- One sits at each end of a magnet rotor and gives up metal when the rotor is balanced to G2.5 at 6000 rpm. Rotor mass: 0.43 kg.
- Shaft seat 14.03, with a 5 mm key whose top is 9 from the axis.
- It stands 0.15 from the ends of six magnets that reach a 30.8 circle. It must not short their flux.
- A glass bandage is wound over magnets and rings together and needs an even bed.
- Axial room: 3.5 at each end.
- 6000 a year.

Steel at the magnets' ends would lead their flux round the air gap, so the ring is brass. Brass is also heavy and drills cleanly, which is what a balancing ring is for.

G2.5 at 6000 rpm allows 2.5/628 = 0.004 mm of offset, or 1.7 g mm for this rotor. The holes must be blind: at radius 12 a 3 mm drill reaches out to 13.5, and behind the ring lie the core and, from 12.7 outward, the magnets, which it would chip. One such hole, 2.5 deep to the drill's point, removes 0.11 g, or 1.4 g mm, and leaves 0.5 of brass under it. The 3.04 mm of stock sheet is therefore thick enough to correct a rotor with a few holes.

A flat ring from sheet is a stamping. Bore and keyway are cut in the same stroke as the outside, so they stay in line, and the bore is then reamed to 14 for the press fit and countersunk on both sides. The outside is 30.8 mm, level with the magnets, so the bandage runs on without a step. The keyway is 5.1 mm wide and reaches 9.3 mm, clear of the key's top.

The part in build123d (millimetres):

```python
"""Balance ring."""

from build123d import *

EDGE = 0.3  # broken edge
STATOR_BORE = 32
AIR_GAP, BANDAGE_T = 0.4, 0.2
MAGNET_D = STATOR_BORE - 2 * (AIR_GAP + BANDAGE_T)
CORE_BORE = 14
RING_T = 3.04  # stock brass sheet
ROTOR_KEY = (5, 56)
KEYWAY_PLAY = 0.1
ROTOR_KEYWAY = (ROTOR_KEY[0] + KEYWAY_PLAY, 9.3)


def turned(outline, mode=Mode.ADD):
    """Revolves a closed outline of (diameter, z) about z."""
    with BuildSketch(Plane.XZ, mode=Mode.PRIVATE) as half:
        Polygon(*[(d / 2, z) for d, z in outline], align=None)
    return revolve(half.sketch, Axis.Z, mode=mode)


def ring(bore, outside, z, length, lead=0, edge=0, mode=Mode.ADD):
    """A ring from z on, with chamfers at its bore (lead) and its outside (edge)."""
    end = z + length
    outline = [(bore, z + lead), (bore + 2 * lead, z), (outside - 2 * edge, z), (outside, z + edge),
               (outside, end - edge), (outside - 2 * edge, end), (bore + 2 * lead, end), (bore, end - lead)]
    return turned(list(dict.fromkeys(outline)), mode)


def hub_keyway(width, reach, z, length, angle=0):
    """Cuts a keyway toward +x, or at an angle to it."""
    with BuildSketch(Plane.XY.offset(z), mode=Mode.PRIVATE) as slot:
        Rectangle(reach, width, rotation=angle, align=(Align.MIN, Align.CENTER))
    extrude(slot.sketch, length, mode=Mode.SUBTRACT)


bore = CORE_BORE
outside = MAGNET_D
length = RING_T
slot = ROTOR_KEYWAY
lead = EDGE
edge = 0

with BuildPart() as part:
    ring(bore, outside, 0, length, lead, edge)
    hub_keyway(*slot, 0, length)

result = part.part
```
